The forearm rolls about its own length and holds the wrist in a fork. Datum: the roll axis, x from the elbow axis.

- Rear: a hollow reducer, 80 mm across, seats at x 86 with twelve M3 on a 74 mm circle. A 3 mm pin stands out of it on that circle, at the right. The rim ends at x 67.
- Wrist at x 405: 72 mm across, 60 wide, put in from the left. On the right its reducer's output lies 43.5 mm out, with a 20 mm pilot and eight M4 on a 33 mm circle. A 2 mm pin stands out of it on that circle, 22.5° above forward.
- Left: a separate cheek seats 31.5 mm out, on M5 at x 261 and 315, z ±38, and two 4 mm dowels.
- A motor 40 mm square and 95 long lies across at x 292.5. Its plate seats 45 mm out on the right, on M3 at ±14 and ±27.5 from its centre. A belt 6 mm wide runs from it to the wrist's reducer, from 49.75 mm out on the right.
- Top: two M8 air unions and an M12 socket, with lines from inside.

From x 255 on it passes between rails 140 mm apart, covers included. Peak bending is 137 N m. 800 a year.

Motor and cables fill this part, so it is a tube, sand-cast in A356 with one core. The wall is 4.5 mm. For a tube about 94 mm across, 137 N m gives only some 5 MPa, so casting sets the wall and not strength.

The section starts round at the reducer and grows squarer toward the fork, where the motor needs the corners.

The right cheek is cast on, which keeps the wrist's drive in one piece with the tube. The left side is cut away to a flat seat, since the wrist has to come in from there. The cheek is about 16 mm thick. It is bored out for the reducer, down to a 4.5 mm web that takes eight countersunk M4, so that their heads stay clear of the belt.

The cheek's outer face lies 48 mm out, which leaves 22 mm for its cover between the rails. A raised pad on top gives the fittings a flat face.

The model, in CadQuery:

```python
"""Forearm."""

import math
import cadquery as cq

WRIST_X = 405
STOCK = 2.5  # on cast faces that are machined
DRAFT = math.tan(math.radians(1.5))
LEAD_IN = 0.5
EDGE_BREAK = 0.4  # on the cut edges that a hand meets
PIN_TIGHT = 0.02
PIN_PLAY = 0.2  # of a pin that only clocks what a pilot centres
PITCH = {3: 0.5, 5: 0.8}
CLEAR = {4: 4.5}


def polar(r, angle, at=(0, 0)):
    return at[0] + r * math.cos(math.radians(angle)), at[1] + r * math.sin(math.radians(angle))


def ring(d, count, first=0, at=(0, 0)):
    return [polar(d / 2, first + 360 * k / count, at) for k in range(count)]


def corners(dx, dy, at=(0, 0)):
    return [(at[0] + sx * dx, at[1] + sy * dy) for sx, sy in ((-1, -1), (1, -1), (1, 1), (-1, 1))]


def pairs(*points):
    """Each point and its mirror image across the first axis."""
    return [(x, s * y) for x, y in points for s in ((1, -1) if y else (1,))]


def rect(x0, x1, y0, y1, r):
    """A rounded rectangle as an outline: the circles (x, y, r) that it is laid round."""
    return [(x0 + r, y0 + r, r), (x1 - r, y0 + r, r), (x1 - r, y1 - r, r), (x0 + r, y1 - r, r)]


HAT_D, HAT_OUTER_PCD, HAT_SEAT, HAT_PIN = 80, 74, 22, 3
HAT_OUTER_SCREWS = 12
CUP_D, CUP_OUT_PCD, CUP_OUT_SCREW, CUP_OUT_SCREWS = 62, 33, 4, 8
CUP_PILOT, CUP_PIN, CUP_PIN_ANGLE = 20, 2, 22.5
BELT_PITCH, BELT_TEETH, PULLEY_TEETH = 3, 105, 30
MARK, MARK_DEPTH = 3, 1.5  # Two notches face each other across each seam; with the axis at zero, a gauge blade enters both.

BULKHEAD_FRONT = 66
J4_FACE = BULKHEAD_FRONT - 2
FOREARM_REAR, FOREARM_WALL = BULKHEAD_FRONT + 1, 4.5
FOREARM_SEAT, MARK_4 = J4_FACE + HAT_SEAT, 43.5
FOREARM_ROWS = [(FOREARM_REAR - STOCK, 45.5, 45, 2), (100, 45.5, 45, 2), (125, 46, 46, 2.3), (160, 46.5, 47.5, 2.8), (215, 47, 48, 3.6), (266, 47, 48, 5)]
WRIST_AT = (WRIST_X, 0)
FORK_START, FORK_ROOT, FORK_IN, FORK_OUT, FORK_R = 250, 325, 31.5, 48, 39
FORK_TAPER = [(318, 51, 100), (WRIST_X, 0, FORK_R), (318, -51, 100)]
FORK = [(FORK_START + 10, -39, 10), *FORK_TAPER, (FORK_START + 10, 39, 10)]
FORK_COVER_SCREWS = pairs((254.5, 20), (338, 43), polar(35.3, 55, WRIST_AT))
FORK_BOLTS, FORK_PINS = pairs((261, 38), (315, 38)), [(278, 42), (298, -42)]
J5_FACE, MOTOR_5_FACE = 43.5, 45
MOTOR_5_X = WRIST_X - BELT_PITCH * (BELT_TEETH - PULLEY_TEETH) / 2
MOTOR_5_SCREWS = corners(14, 27.5, (MOTOR_5_X, 0))
MOTOR_5_ROOM = rect(257, 319, -36, 36, 21)
FITTING_TOP, AIR_OUTLETS, USER_OUTLET = 49.5, [(208, 12), (208, -12)], (228, 0)
FITTING_PAD, FITTING_ROOT, FITTING_SLOPE = rect(194, 242, -25, 25, 10), 43, 0.2
WRIST_R = 36
TOP = "XY"
RIGHT, LEFT = "XZ", cq.Plane((0, 0, 0), (1, 0, 0), (0, 1, 0))
FRONT, REAR = "YZ", cq.Plane((0, 0, 0), (0, -1, 0), (-1, 0, 0))
ORIGIN = [(0, 0)]
SUNK_HEAD, DRILL_POINT, ABOVE = 2.24, 0.3, 3


def outline(circles, plane, level, inset=0):
    """A closed wire that is laid anticlockwise round circles (x, y, r)."""
    runs = []
    for (ax, ay, ar), (bx, by, br) in zip(circles, circles[1:] + circles[:1]):
        way = math.degrees(math.atan2(by - ay, bx - ax) - math.acos((ar - br) / math.hypot(bx - ax, by - ay)))
        runs.append((polar(ar - inset, way, (ax, ay)), polar(br - inset, way, (bx, by)), way))
    wire = cq.Workplane(plane).workplane(offset=level).moveTo(*runs[0][0])
    for (_, end, way), (after, _, next_way), (x, y, r) in zip(runs, runs[1:] + runs[:1], circles[1:] + circles[:1]):
        turn = (next_way - way) % 360
        wire = wire.lineTo(*end).threePointArc(polar(r - inset, way + turn / 2, (x, y)), after)
    return wire.close()


def prism(circles, low, high, plane=TOP):
    return outline(circles, plane, low).extrude(high - low)


def drafted(circles, steps):
    """A prism with sloping sides, through steps (level, inset)."""
    wires = [outline(circles, TOP, level, inset).val() for level, inset in steps]
    return cq.Workplane(obj=cq.Solid.makeLoft(wires, True))


def section(x, half, height, n, slope):
    """A sculpted link's outline across X: n is 2 for an ellipse, 6 for nearly square. Both halves lean in from z = 0 by the draft."""
    edges = []
    for high in (height, -height):
        lean = min(slope * abs(high), 0.6 * half)
        fine = []
        for k in range(401):
            t = k * math.pi / 400
            rise = abs(math.sin(t)) ** (2 / n) if 0 < k < 400 else 0
            y = (half - lean * rise) * math.copysign(abs(math.cos(t)) ** (2 / n), math.cos(t))
            fine.append(cq.Vector(x, y, high * rise))
        run = [0]
        for a, b in zip(fine, fine[1:]):
            run.append(run[-1] + (b - a).Length)
        points = [fine[0]]
        for k in range(1, 12):
            s = run[-1] * k / 12
            i = max(j for j, length in enumerate(run) if length <= s)
            points.append(fine[i] + (fine[i + 1] - fine[i]) * ((s - run[i]) / (run[i + 1] - run[i])))
        points.append(fine[-1])
        ways = [cq.Vector(0, -lean, way * high).normalized() * (run[-1] / 12) for way in (1, -1)]
        edges.append(cq.Edge.makeSpline(points, tangents=ways, parameters=list(range(13)), scale=False))
    return cq.Wire.assembleEdges(edges)


def even(rows, count=26):
    """Rows at even steps, on curves that pass through the given ones and never overshoot them."""
    steps = [math.hypot(b[0] - a[0], max(abs(v - u) for u, v in zip(a[1:3], b[1:3]))) for a, b in zip(rows, rows[1:])]
    rates = [[(v - u) / h for u, v in zip(a, b)] for a, b, h in zip(rows, rows[1:], steps)]
    slopes = [rates[0], *([2 * p * q / (p + q) if p * q > 0 else 0 for p, q in zip(a, b)] for a, b in zip(rates, rates[1:])), rates[-1]]
    out = []
    for i in range(count):
        s, k = i * sum(steps) / (count - 1), 0
        while k < len(steps) - 1 and s > steps[k]:
            s, k = s - steps[k], k + 1
        t, h = s / steps[k], steps[k]
        out.append([(1 + 2 * t) * (1 - t) ** 2 * a + t * (1 - t) ** 2 * h * p + t * t * (3 - 2 * t) * b + t * t * (t - 1) * h * q for a, b, p, q in zip(rows[k], rows[k + 1], slopes[k], slopes[k + 1])])
    return out


def sculpted(rows, wall=0.0):
    """A smooth solid along X through rows (x, half width, half height, n); with a wall, the room inside it."""
    def slope(k, i):
        a, b = rows[max(k - 1, 0)], rows[min(k + 1, len(rows) - 1)]
        return (b[i] - a[i]) / (b[0] - a[0])

    inner = [(r[0], *(r[i] - wall * math.hypot(1, slope(k, i)) for i in (1, 2)), r[3]) for k, r in enumerate(rows)]
    return cq.Workplane(obj=cq.Solid.makeLoft([section(*row, DRAFT) for row in even(inner)]))


def turned(plane, points, profile):
    """A tool at each point: a profile of points (r, z), turned about the plane's normal."""
    tool = cq.Workplane("XZ").polyline(profile).close().revolve(360, (0, 0), (0, 1)).val()
    return cq.Workplane(plane).pushPoints(points).eachpoint(lambda loc: tool.moved(loc), True)


def bored(plane, points, d, top, floor):
    return cq.Workplane(plane).workplane(offset=floor).pushPoints(points).circle(d / 2).extrude(top + ABOVE - floor)


def fitted(plane, points, d, top, floor):
    """A bore with a lead-in."""
    r, high = d / 2, top + ABOVE
    return turned(plane, points, [(0, high), (r + LEAD_IN, high), (r + LEAD_IN, top), (r, top - LEAD_IN), (r, floor), (0, floor)])


def pilot_depth(screw):
    """How far the tap drill goes on below a blind thread."""
    return math.ceil(4 * PITCH[screw]) / 2 + 0.5


def tapped(plane, points, screw, top, floor):
    r, core, end = screw / 2, (screw - PITCH[screw]) / 2, floor - pilot_depth(screw)
    return turned(plane, points, [(0, top + ABOVE), (r, top + ABOVE), (r, floor), (core, floor), (core, end), (0, end)])


def sunk(plane, points, screw, top, floor):
    r, head, high = CLEAR[screw] / 2, SUNK_HEAD * screw / 2, top + ABOVE
    return turned(plane, points, [(0, high), (head, high), (head, top), (r, top - head + r), (r, floor), (0, floor)])


def pin_hole(plane, point, pin, face):
    """For the pin that clocks a reducer; the pin stands out by its own diameter."""
    d, floor = pin + PIN_PLAY, face - pin - 0.5
    return turned(plane, [point], [(0, face + ABOVE), (d / 2, face + ABOVE), (d / 2, floor), (0, floor - DRILL_POINT * d)])


def zero_mark(plane, inner, outer, angle, face, at=(0, 0)):
    ends = [(*polar(r, angle, at), MARK / 2) for r in (inner, outer)]
    return prism(ends, face - MARK_DEPTH, face + ABOVE, plane)


def in_gap(edge):
    """Whether an edge belongs to the outer rim of the fork's gap."""
    x, y, z = edge.positionAt(0.5).toTuple()
    return FORK_ROOT - 2 <= x <= 500 and -FORK_IN - 2 <= y <= FORK_IN and (abs(z) > FORK_R or x > WRIST_X)


# skin
fork = prism(FORK, -FORK_IN - STOCK, FORK_OUT, RIGHT).faces("<Y").edges().chamfer(EDGE_BREAK)
gap = drafted(rect(FORK_ROOT, 500, -FORK_IN - 0.2, 80, 5), [(z, -0.018 * abs(z)) for z in (-60, 0, 60)])
skin = sculpted(FOREARM_ROWS).union(fork).cut(gap)
skin = skin.edges().filter(in_gap).fillet(1)

# fitting pad, with its top edge broken
pad_break = EDGE_BREAK / (1 - FITTING_SLOPE)
pad_inset = FITTING_SLOPE * (FITTING_TOP - FITTING_ROOT)
skin = skin.union(drafted(FITTING_PAD, [
    (FITTING_ROOT, 0),
    (FITTING_TOP - pad_break, pad_inset - FITTING_SLOPE * pad_break),
    (FITTING_TOP, pad_inset + EDGE_BREAK),
]))

# room
skirt = HAT_D / 2 - STOCK
room_start = FOREARM_REAR - 30
room = (
    sculpted([*FOREARM_ROWS[1:5], (FORK_START - 5, *FOREARM_ROWS[5][1:3], 4.4)], FOREARM_WALL)
    .union(
        cq.Workplane(FRONT, origin=(room_start, 0, 0))
        .circle(skirt).extrude(FOREARM_SEAT - STOCK - room_start)
        .faces(">X").edges().fillet(3)
        .union(cq.Workplane(FRONT, origin=(room_start, 0, 0)).circle(31).extrude(110 - room_start))
    )
    .union(prism(rect(-24, 24, -30, 30, 12), FORK_START - 10, 280, FRONT))
    .union(prism(MOTOR_5_ROOM, 10 - FORK_OUT, 62, LEFT))
)
part = skin.cut(room)

# drive side
part = (
    part
    # seat of the motor plate
    .cut(prism(rect(MOTOR_5_X - 28, MOTOR_5_X + 28, -35, 35, 7), MOTOR_5_FACE, FORK_OUT + ABOVE, RIGHT))
    # window for motor 5
    .cut(prism(rect(MOTOR_5_X - 27, MOTOR_5_X + 23, -22, 22, 6.5), FORK_OUT - 11, MOTOR_5_FACE + ABOVE, RIGHT))
    # motor plate screws
    .cut(bored(RIGHT, MOTOR_5_SCREWS, 3, MOTOR_5_FACE, FORK_OUT - 11))
    # cover screws
    .cut(tapped(RIGHT, FORK_COVER_SCREWS, 3, FORK_OUT, FORK_OUT - 7))
    # screws of axis 5
    .cut(sunk(RIGHT, ring(CUP_OUT_PCD, CUP_OUT_SCREWS, at=WRIST_AT), CUP_OUT_SCREW, FORK_OUT, J5_FACE - 1))
)

# cable side
part = (
    part
    # seat of the wrist support
    .cut(prism(rect(FORK_START, 345, -62, 62, 9), FORK_IN, FORK_OUT + ABOVE, LEFT))
    # support bolts
    .cut(tapped(LEFT, FORK_BOLTS, 5, FORK_IN, FORK_IN - 11))
    # dowel holes
    .cut(fitted(LEFT, FORK_PINS, 4 - PIN_TIGHT, FORK_IN, FORK_IN - 7))
    .cut(bored(LEFT, FORK_PINS, 4 - PIN_TIGHT - 0.2, FORK_IN, FORK_IN - 8))
    # seat of reducer 5
    .cut(bored(LEFT, [WRIST_AT], CUP_D + 2, -FORK_IN, -J5_FACE))
    # pilot of axis 5
    .cut(fitted(LEFT, [WRIST_AT], CUP_PILOT, -J5_FACE, -FORK_OUT - 1))
    # reducer pin
    .cut(pin_hole(LEFT, polar(CUP_OUT_PCD / 2, -CUP_PIN_ANGLE, WRIST_AT), CUP_PIN, -J5_FACE))
    .cut(zero_mark(LEFT, WRIST_R - 1, FORK_R + 5, 90, -FORK_IN - 0.2, WRIST_AT))
)

# rear
part = (
    part
    # rim
    .cut(cq.Workplane(FRONT, origin=(FOREARM_REAR, 0, 0)).rect(200, 200).extrude(-40))
    # seat of reducer 4
    .cut(fitted(REAR, ORIGIN, HAT_D, -FOREARM_REAR, -FOREARM_SEAT))
    # reducer screws
    .cut(tapped(REAR, ring(HAT_OUTER_PCD, HAT_OUTER_SCREWS, 180 / HAT_OUTER_SCREWS), 3, -FOREARM_SEAT, -FOREARM_SEAT - 8))
    # reducer pin
    .cut(pin_hole(REAR, (HAT_OUTER_PCD / 2, 0), HAT_PIN, -FOREARM_SEAT))
    .cut(zero_mark(REAR, MARK_4, MARK_4 + 6, 90, -FOREARM_REAR))
)

# top
part = (
    part
    # air outlets
    .cut(bored(TOP, AIR_OUTLETS, 8, FITTING_TOP, 41))
    # user socket
    .cut(bored(TOP, [USER_OUTLET], 12, FITTING_TOP, 41))
)

result = part
```
